On the left side of a battery cart, one plate carries what the operator handles: a battery isolator (88 mm square flange, 66 mm body, M5 screws 70 apart), a charge socket (76 mm flange, 56 mm body, screws 60 apart), and a key switch, reset button, charge meter and aerial for 22 mm panel holes. A terminal block of 34 x 84 mm, with two M5 screws 60 apart, sits behind. The plate closes a box 440 x 140 mm, with 28 mm lips and a rubber strip, let into the cart's skirt. Ten M6 threads lie, from the box's middle, at 65 and 195 to each side by 87 up and down, and at 237 to each side. Power leads drop in through the box's roof. Dust and pulls on the charging plug are daily; yearly need 60.

Pulling the plug loads the plate across its face, so I make it 3 mm thick, in DC01, laser cut and powder coated. It is 496 x 196 mm, the size of the box with its lips, with 6 mm corner radii.

The heavy devices take the middle. The isolator has a 67 mm hole at the centre and the socket a 57 mm hole 100 mm to its right, with 18 mm between the flanges. Both sit 15 mm below the middle line, which gives the leads from the roof more length to reach their studs.

The small devices go outside them in 22.5 mm holes: the meter at the right end, the aerial at the left end, and key and reset one above the other, 72 mm apart, so that a gloved hand finds either. The terminal block fits behind, between these two and the aerial.

Eight 6.4 mm holes take clinch nuts for the devices' screws, so no one needs to reach behind. Ten 6.6 mm holes take the M6 screws.

CAD program (FreeCAD, mm):

```python
"""Panel."""

import FreeCAD as App
import Part
from FreeCAD import Vector

CLEARANCE = {3: 3.4, 4: 4.5, 5: 5.5, 6: 6.6, 8: 9, 10: 11, 12: 13.5, 16: 17.5, 20: 22}  # ISO 273


def grid_of(xs, ys):
    return [(x, y) for x in xs for y in ys]


def both(size):
    return (-size, size)


CLINCH_HOLE = 6.4
PANEL_BOX = (440, 140, 120)
PANEL_LIP = 28
PANEL_T = 3
PANEL = (PANEL_BOX[0] + 2 * PANEL_LIP, PANEL_BOX[1] + 2 * PANEL_LIP, PANEL_T)
PANEL_BOLTS = grid_of((-195, -65, 65, 195), both(PANEL[1] / 2 - 11)) + grid_of(both(PANEL[0] / 2 - 11), (0,))
ISOLATOR_AT, ISOLATOR = (0, -15), (88, 66, 55, 35, 22)  # flange, body, depth; screws and studs from its middle
SOCKET_AT, SOCKET = (100, -15), (76, 56, 55, 30, 20)
JUNCTION_AT = (-130, 0)
JUNCTION_BOLTS = grid_of((0,), both(30))
PILOT_HOLE = 22.5
PILOTS = {"Battery meter": (180, 0), "Key switch": (-85, -36), "Reset button": (-85, 36), "Aerial": (-180, 0)}


def shifted(points, by):
    return [(x + by[0], y + by[1]) for x, y in points]


DEVICE_BOLTS = [p for unit, at in ((ISOLATOR, ISOLATOR_AT), (SOCKET, SOCKET_AT)) for p in shifted(grid_of(both(unit[3]), both(unit[3])), at)]


def drill(part, points, diameter):
    """Holes along z at the points, through."""
    return part.cut([Part.makeCylinder(diameter / 2, 2000, Vector(x, y, -1000)) for x, y in points])


def flat_plate(size, radius, *holes):
    """A rectangle with round corners and sets of holes: (points, diameter)."""
    part = Part.makeBox(size[0], size[1], size[2], Vector(-size[0] / 2, -size[1] / 2, 0))
    if radius:
        part = part.makeFillet(radius, [e for e in part.Edges if e.BoundBox.ZLength > size[2] / 2])
    for points, diameter in holes:
        part = drill(part, points, diameter)
    return part


result = flat_plate(PANEL, 6, (PANEL_BOLTS, CLEARANCE[6]), (PILOTS.values(), PILOT_HOLE), ([ISOLATOR_AT], ISOLATOR[1] + 1), ([SOCKET_AT], SOCKET[1] + 1), (DEVICE_BOLTS, CLINCH_HOLE), (shifted(JUNCTION_BOLTS, JUNCTION_AT), CLEARANCE[5]))
Part.show(result)
```
